A blower draws steam out of a parts washer and sends it up through a guard of slots in a level steel plate, 3 mm thick. This piece leads the air from the plate into the building's vertical duct, which has a 152 mm bore, slips over from above and hangs from the building. The slots cover 102 × 95 mm, centred on the duct's axis.

The plate is the bottom of an open dish, where condensate can stand 34 mm deep before it finds the overflow slots, and none of it may run back into the blower. Expect about 600 m³/h of warm, wet air. We make 150 machines a year, with one on each.

The collar has to locate the duct, clear the slots and act as a dam against standing water. A plain ring does all three.

The outside is 150 mm, so a 152 mm duct slides over with 1 mm all round. With a 2 mm wall the bore is 146 mm. The slots' field measures 140 mm across its corners, so it lies wholly inside. Air speed is 0.167 / 0.0167 = 10 m/s, which is moderate for a short outlet.

The ring is 55 mm high. That keeps its top 21 mm above the deepest water in the dish, and the duct can lap over that length in the dry.

It is a laser-cut strip of S235, rolled, butt-welded and then welded to the plate all round, since a gap there would let condensate through. Rolling needs no tooling of its own, which suits 150 a year. Paint protects it from the wet air.

The model, in OpenSCAD:

```openscad
// Outlet collar.

$fn = 256;

outlet_collar_d = 150;  // takes the site's 6 in duct
outlet_collar_h = 55;
scroll_t = 2;
eps = 0.01;

outside = outlet_collar_d;
bore = outlet_collar_d - 2 * scroll_t;
length = outlet_collar_h;

difference() {
    cylinder(d = outside, h = length);
    translate([0, 0, -eps])
        cylinder(d = bore, h = length + 2 * eps);
}
```
